Three small sliders carry the torque in a scooter's belt pulley, from a hardened steel plate into cast aluminium ribs. Radii are from the shaft's axis.

The plate is 2.5 mm thick. Its notch opens outward at the rim, radius 43.2 mm. It is 7.54 mm wide at its inner end, radius 32.8, and 10.94 mm from radius 36.8, opening 0.5 degrees per side, with 2 mm corner radii.

The rib passes through the notch, square to the plate, and runs on outward to the pulley's rim. Its inner face lies at radius 35.2 to 35.7. Where the slider runs it is at most 5.8 mm wide at one end of the 11.2 mm travel and 5.6 mm at the other.

The side load is 85 N on each. The slider is fitted by hand, must stay on the plate during handling, and must not fly out at 8,500 rpm. It runs dry, at up to 130 °C. Yearly need: 300,000.

A fork fits this job: the rib runs on outward, so the slot must be open on that side. I mould it in unfilled PA6, which slides dry and won't scour the aluminium as glass fibre would. It lasts at about 100 °C, so the 130 °C is missed until an unfilled nylon 46 is used.

A groove around the outside takes the plate's edge with 0.1 mm to spare on each face. Its floor is 11 mm wide, 0.06 mm more than the notch, so a push by hand springs the legs in and it stays put. At speed it can move out only until the slot's end, at radius 34.8 mm, meets the rib.

The slot is 6.2 mm wide, 6.14 mm once fitted, which leaves 0.34 mm on the widest part of the rib for heat and swelling. At 7.5 mm tall, the flank sees under 2 MPa on average. Slot and groove both open along the legs, so the mould needs no slides.

The part in OpenSCAD (millimetres):

```openscad
// Slide guide. The origin is at the slot's end, 34.8 mm from the shaft's axis and halfway through the plate's thickness; X points outward.

$fn = 96;

DRAFT = 1.5;
SLIDE_DRAFT = 0.5;
CORNER = 0.8;
PLATE_D = 86.5;
PLATE_T = 2.5;

GUIDE_R = 34.8;
GUIDE_H = 7.5;
GUIDE_SLOT = 6.2;  // the slot stays free on the drafted rib at idle, with its legs sprung in, swollen and hot
GUIDE_ROUND = 2;

GUIDE_BACK = 3.6;
GUIDE_KNEE = 4.4;
GUIDE_LEG = 7.4;
GUIDE_NOSE_W = 8.2;
GUIDE_W = 16.4;

GROOVE_BACK = 2;
GROOVE_KNEE = 2;
GROOVE_NOSE_W = 7.6;
GROOVE_W = 11;
GROOVE_PLAY = 0.1;

eps = 0.01;

function both_sides(half) = concat(
    [for (p = half) [p.x, -p.y]],
    [for (i = [len(half) - 1 : -1 : 0]) half[i]]
);

// A convex outline with round corners at the first points and sharp ones at the rest.
module rounded_outline(round_half, sharp_half, r) {
    hull() {
        offset(r = r) offset(delta = -r)
            polygon(both_sides(concat(round_half, sharp_half)));
        polygon(concat([[sharp_half[0].x - 1, 0]], both_sides(sharp_half)));
    }
}

// The floor of a guide's groove.
module groove_plan() {
    end = PLATE_D / 2 - GUIDE_R;
    side = GROOVE_W / 2;
    rounded_outline(
        [[-GROOVE_BACK, GROOVE_NOSE_W / 2], [GROOVE_KNEE, side]],
        [[end, side + (end - GROOVE_KNEE) * tan(SLIDE_DRAFT)]],
        GUIDE_ROUND
    );
}

// The slot in a guide that runs on the rib.
module slot_plan() {
    end = GUIDE_LEG + eps;
    rounded_outline(
        [[0, GUIDE_SLOT / 2]],
        [[end, GUIDE_SLOT / 2 + end * tan(SLIDE_DRAFT)]],
        CORNER
    );
}

module plan() {
    rounded_outline(
        [[-GUIDE_BACK, GUIDE_NOSE_W / 2]],
        [[GUIDE_KNEE, GUIDE_W / 2],
         [GUIDE_LEG, GUIDE_W / 2 + (GUIDE_LEG - GUIDE_KNEE) * tan(DRAFT)]],
        GUIDE_ROUND
    );
}

// it thins toward the nose, to leave its mould
module profile() {
    polygon(both_sides([
        [-GUIDE_LEG, GUIDE_H / 2 - 2 * GUIDE_LEG * tan(SLIDE_DRAFT)],
        [GUIDE_LEG, GUIDE_H / 2]
    ]));
}

// the groove for the plate's edge
module groove() {
    linear_extrude(height = PLATE_T + 2 * GROOVE_PLAY, center = true)
        difference() {
            square(2 * GUIDE_W, center = true);
            groove_plan();
        }
}

module guide() {
    difference() {
        intersection() {
            linear_extrude(height = 2 * GUIDE_H, center = true) plan();
            rotate([90, 0, 0])
                linear_extrude(height = 2 * GUIDE_W, center = true) profile();
        }
        groove();
        linear_extrude(height = 2 * GUIDE_H, center = true) slot_plan();
    }
}

guide();
```
